The flat tool that hangs from the ram of a half-ton press.

- Datum: the ram's axis and foot. The foot is 19 mm square, with a socket of 10.05 mm diameter, 18 mm deep; an M4 screw, 8 mm up, clamps a plain shank in it.
- Closed position: the block's underside meets a die 33 mm below the ram's foot.
- Working face: flat, at least 28 x 45 mm.
- It also takes shouldered tools with 6 mm shanks in two places, 18 mm either side of the axis, open from above so that they can be knocked out.
- Load: 4.45 kN, on the face or on one 6 mm tool.
- Users swap it for other tools, using a hex key.
- Oily, indoors; 2,000 a year.

The block is milled from C45 flat bar, 33 mm high to meet the die, and blackened. It is 35 mm wide and 61 long, with round ends.

- The shank is a separate hardened 10 mm dowel, since soft steel would bend. A load 18 mm off axis tips the block about the ram's edge, 9.5 mm out: 4,450 x 8.5 / 98 = 386 MPa; at the face's end it is 860.
- Its seat is reamed to 9.98 mm for a press fit and is 21 mm deep. A 35 mm dowel goes 19 mm in and leaves 16 mm for the socket.
- Two 6 mm holes go right through, 36 mm apart. They clear the ram's flanks by 5.5 mm, so a punch reaches them from above.
- Inside its 2 mm chamfer the face is 31 x 57 mm.

The face is not hardened, so hard work will mark it.

CAD program (FreeCAD, mm):

```python
"""Pressing block. Round at both ends. It stands on its working face, z = 0; the ram's foot is at z = 33."""

from math import radians, tan

import FreeCAD as App
import Part
from FreeCAD import Vector

BLOCK_D, BLOCK_W, BLOCK_H, BLOCK_CHAMFER = 61, 35, 33, 2
TOOL_HOLE_D, TOOL_HOLE_PITCH = 6, 36
SHANK_HOLE_D, SHANK_HOLE_L = 9.98, 21  # reamed for a press fit
EDGE, DRILL_POINT = 0.5, 140


def point_length(d):
    return d / 2 / tan(radians(DRILL_POINT / 2))


def drilled(d, depth):
    """A blind hole down from z = 0, ending in the drill's point."""
    point = point_length(d)
    hole = Part.makeCylinder(d / 2, depth, Vector(0, 0, -depth))
    return hole.fuse(Part.makeCone(0, d / 2, point, Vector(0, 0, -depth - point)))


def edges_at(shape, z):
    """The edges that lie in the plane at height z."""
    return [e for e in shape.Edges if all(abs(v.Point.z - z) < 1e-5 for v in e.Vertexes)]


block = Part.makeCylinder(BLOCK_D / 2, BLOCK_H).common(
    Part.makeBox(BLOCK_W, 2 * BLOCK_D, BLOCK_H, Vector(-BLOCK_W / 2, -BLOCK_D, 0))
)
block = block.makeChamfer(BLOCK_CHAMFER, edges_at(block, 0))

block = block.cut(drilled(SHANK_HOLE_D, SHANK_HOLE_L).translated(Vector(0, 0, BLOCK_H)))
block = block.makeChamfer(EDGE, edges_at(block, BLOCK_H))

for y in (-TOOL_HOLE_PITCH / 2, TOOL_HOLE_PITCH / 2):
    block = block.cut(Part.makeCylinder(TOOL_HOLE_D / 2, BLOCK_H, Vector(0, y, 0)))

result = block
Part.show(result)
```
